Design the bracket that holds a robot torso's waist joint in front of a column. We build four rovers a year.

Datum: the vertical waist axis, with z = 0 at the joint's row of radial screws.
- Column: a vertical seat 116 mm behind the axis, with four M8 threads at ±44 mm, z = 26 and 68.
- Joint: a cylindrical body, 91 mm across, enters from above. Its 100 mm collar must rest at z = 12, with a 2 mm dowel standing 3 mm out of it, 47.75 mm from the axis, straight to the torso's right. Five M5 threads lie round the body at 60 degree steps; the side toward the column has none.
- Below z = -12, a 100 mm cap covers the body.
- A cover is screwed on from both sides with one M4 each, at z = 46, 109 mm behind the axis, on faces at ±60 mm.
- Above z = 84 the torso sweeps round.

Loads: 62 kg, 300 N m of tilting moment, 229 N m of twist.

The joint wants a horizontal ring and the column a vertical face, so the bracket is an L. The loads meet in its corner. I mill it in one piece from 7075-T6, since a weld there would soften the metal where it works hardest.

The ring is 24 mm thick with 9 mm of wall round the 91 mm bore. That gives the M5 countersunk heads their depth and the collar a broad rim. A 68 mm wide arm leads back to the upright, which is 120 mm wide for the cover's screws and 14 mm thick. It ends at z = 80, under the torso's sweep.

Weight and tilting moment add up to 300 + 62 x 9.81 x 0.116 = 371 N m at the column. About the lower edge, each upper M8 pulls with 1.9 kN, and the upright bends at roughly 60 MPa just above the arm. The low stress keeps the torso steady. Seen from above, the corners between arm and upright get 11 mm radii. The inner corner of the L, where the upright rises from the arm, gets a 5 mm radius. Left sharp, it would more than double the 60 MPa right there and invite a crack; the radius holds the peak near 80 MPa. It ends at z = 17, 2.5 mm below the heads of the lower M8 screws. Up to z = 12 the upright has a foot 20 mm thick, so that the radius stands on solid metal and runs straight from side to side.

CAD program (FreeCAD, mm):

```python
"""Waist bracket."""

import math
import FreeCAD as App
import Part
from FreeCAD import Vector

PITCH = {2: 0.4, 2.5: 0.45, 3: 0.5, 4: 0.7, 5: 0.8, 6: 1, 8: 1.25, 10: 1.5}
CLEAR = {2: 2.4, 2.5: 2.9, 3: 3.4, 4: 4.5, 5: 5.5, 6: 6.6, 8: 9, 10: 11}
CONE_HEAD, SUNK = 2.24, 0.4  # ISO 10642 head over thread size; its depth under a round face
RING_SCREWS = (60, 120, 180, 240, 300)  # degrees from the arm, which is where the sixth would be

COLLAR_Z = 12
COLLAR_DOWEL = (2, 6)
SEAT_LEAD_IN = 0.5
LARGE_OD = 100  # collar, link tube and cap
LARGE_GEAR_D = 85  # circular spline and stator
LARGE_SCREW = 5  # radial screws in housing and spigot
LARGE_TAIL_D = LARGE_GEAR_D + 6
MOUNT_R = LARGE_TAIL_D / 2 + 9  # plates that carry a large cartridge
HULL_X = (-470, 434)
COLUMN_X = (HULL_X[1], HULL_X[1] + 160)
COLUMN_W = 120
WAIST_X, WAIST_Z, WAIST_PAD_T, UPRIGHT_T, UPRIGHT_TOP = 722, 616, 12, 14, 696
UPRIGHT_FOOT, ROOT_R = 20, 5  # the upright's thickness beside the arm, and the radius in the L's inner corner, which stands on it
X, Y, Z = Vector(1, 0, 0), Vector(0, 1, 0), Vector(0, 0, 1)


def drill(point, way, d, depth):
    """A hole from a place on a face, where way points out of the material."""
    return Part.makeCylinder(d / 2, depth, point, way * -1)


def tap(point, way, m, depth):
    """Blind threads, drilled two pitches deeper."""
    return [drill(point, way, m, depth),
            drill(point, way, m - PITCH[m], depth + 2 * PITCH[m])]


def countersink(point, way, m, depth):
    start = point + way * 0.5
    hole_r = CLEAR[m] / 2
    head_r = CONE_HEAD * m / 2 + SUNK + 0.5
    return [drill(start, way, CLEAR[m], depth + 0.5),
            Part.makeCone(head_r, hole_r, head_r - hole_r, start, way * -1)]


def collar_dowel_hole():
    """In the rim of a cartridge's seat."""
    return drill(Vector(0, (LARGE_OD + LARGE_TAIL_D) / 4, COLLAR_Z), Z, COLLAR_DOWEL[0] + 0.1, COLLAR_DOWEL[1] / 2 + 0.5)


def seat_lead_in(d, z):
    return Part.makeCone(d / 2 - SEAT_LEAD_IN, d / 2 + SEAT_LEAD_IN, 2 * SEAT_LEAD_IN, Vector(0, 0, z - 2 * SEAT_LEAD_IN))


def mount_bore(angles=RING_SCREWS):
    """The seat of a large cartridge in a plate, with its radial screws."""
    tools = [drill(Vector(0, 0, COLLAR_Z), Z, LARGE_TAIL_D, 2 * COLLAR_Z),
             seat_lead_in(LARGE_TAIL_D, COLLAR_Z),
             collar_dowel_hole()]
    for a in angles:
        way = Vector(math.cos(math.radians(a)), math.sin(math.radians(a)), 0)
        tools += countersink(way * MOUNT_R, way, LARGE_SCREW, 11)
    return tools


UPRIGHT_X = COLUMN_X[1] + WAIST_PAD_T

reach = WAIST_X - UPRIGHT_X
height = UPRIGHT_TOP - WAIST_Z
arm_w = 68

disc = Part.makeCylinder(MOUNT_R, 2 * COLLAR_Z, Vector(0, 0, -COLLAR_Z))
arm = Part.makeBox(reach, arm_w, 2 * COLLAR_Z, Vector(0, -arm_w / 2, -COLLAR_Z))
foot = Part.makeBox(UPRIGHT_FOOT, COLUMN_W, 2 * COLLAR_Z, Vector(reach - UPRIGHT_FOOT, -COLUMN_W / 2, -COLLAR_Z))
bracket = disc.multiFuse([arm, foot]).removeSplitter()

# upright corners where the arm meets the disc and the foot
corners = [e for e in bracket.Edges
           if abs(abs(e.CenterOfMass.y) - arm_w / 2) < 0.01 and abs(e.CenterOfMass.z) < 0.01]
bracket = bracket.makeFillet(11, corners)

upright = Part.makeBox(UPRIGHT_T, COLUMN_W, height, Vector(reach - UPRIGHT_T, -COLUMN_W / 2, 0))
bracket = bracket.fuse(upright).removeSplitter()

root = [e for e in bracket.Edges
        if e.CenterOfMass.distanceToPoint(Vector(reach - UPRIGHT_T, 0, COLLAR_Z)) < 0.01]
bracket = bracket.makeFillet(ROOT_R, root)  # where the bending peaks

holes = mount_bore()
for y in (-44, 44):
    for z in (26, height - 12):
        holes.append(drill(Vector(reach - UPRIGHT_T, y, z), X * -1, CLEAR[8], UPRIGHT_T))
for side in (-1, 1):
    holes += tap(Vector(reach - UPRIGHT_T / 2, side * COLUMN_W / 2, 46), Y * side, 4, 10)

for hole in holes:
    bracket = bracket.cut(hole)

result = bracket.removeSplitter()
Part.show(result)
```
